Rain and dust must stay out of a drone's electronics bay where a removable hatch covers an opening in the deck. In mm from the centreline, y aft, the opening's corners are (±104,−460), (±104,−382) and (±48,−351), rounded to 8 mm. The hatch is 2.5 mm aluminium, held 2 mm above the deck by 8 mm round spacers at its only three screws, (±118,−469.5) and (0,−340), and the seal has to lie inside them and press all round at IP54. Forty a year are wanted.

Three screws have to close the whole seam, so the seal must be soft and narrow. I take soft closed-cell foam, which needs 14 to 35 kPa for a quarter's squeeze, in a band 5 mm wide. Its length is roughly 600 mm, so about 600 x 5 mm² x 35 kPa = 105 N pushes on the hatch, and a 2.5 mm plate bears that between its screws.

The foam is 3 mm thick. In the 2 mm gap it is squeezed by a third at the spacers, which leaves something in hand where the hatch bows up between them.

The inner edge follows the opening exactly, and the outer edge is offset from it by 5 mm. That keeps it 2 mm clear of the rear spacer. The band is cut flat in one piece, so no joint can leak, and an adhesive back holds it on the deck while the hatch is off.

CAD program (FreeCAD, mm):

```python
"""Front gasket."""

import math

import FreeCAD as App
import Part
from FreeCAD import Vector

FRONT_OPENING = [(104, -460), (104, -382), (48, -351)]
GASKET = 3
GASKET_W = 5


def closed(half):
    """A whole outline from its right half."""
    return half + [(-x, y) for x, y in reversed(half) if x]


def outline(points, radius, amount=0):
    """The face of a convex polygon with rounded corners, grown outwards by amount."""
    corners = [Vector(x, y, 0) for x, y in points]
    arcs = []
    for i, corner in enumerate(corners):
        before = (corners[i - 1] - corner).normalize()
        after = (corners[(i + 1) % len(corners)] - corner).normalize()
        inwards = (before + after).normalize()
        half_angle = before.getAngle(after) / 2
        centre = corner + inwards * (radius / math.sin(half_angle))
        setback = radius / math.tan(half_angle)
        scale = (radius + amount) / radius
        start = centre + (corner + before * setback - centre) * scale
        middle = centre - inwards * (radius + amount)
        end = centre + (corner + after * setback - centre) * scale
        arcs.append((start, middle, end))

    edges = []
    for i, (start, middle, end) in enumerate(arcs):
        edges.append(Part.LineSegment(arcs[i - 1][2], start).toShape())
        edges.append(Part.Arc(start, middle, end).toShape())
    return Part.Face(Part.Wire(edges))


opening = FRONT_OPENING

outer = outline(closed(opening), 8, GASKET_W).extrude(Vector(0, 0, GASKET))
inner = outline(closed(opening), 8).extrude(Vector(0, 0, GASKET))
piece = outer.cut(inner)

result = piece
Part.show(result)
```
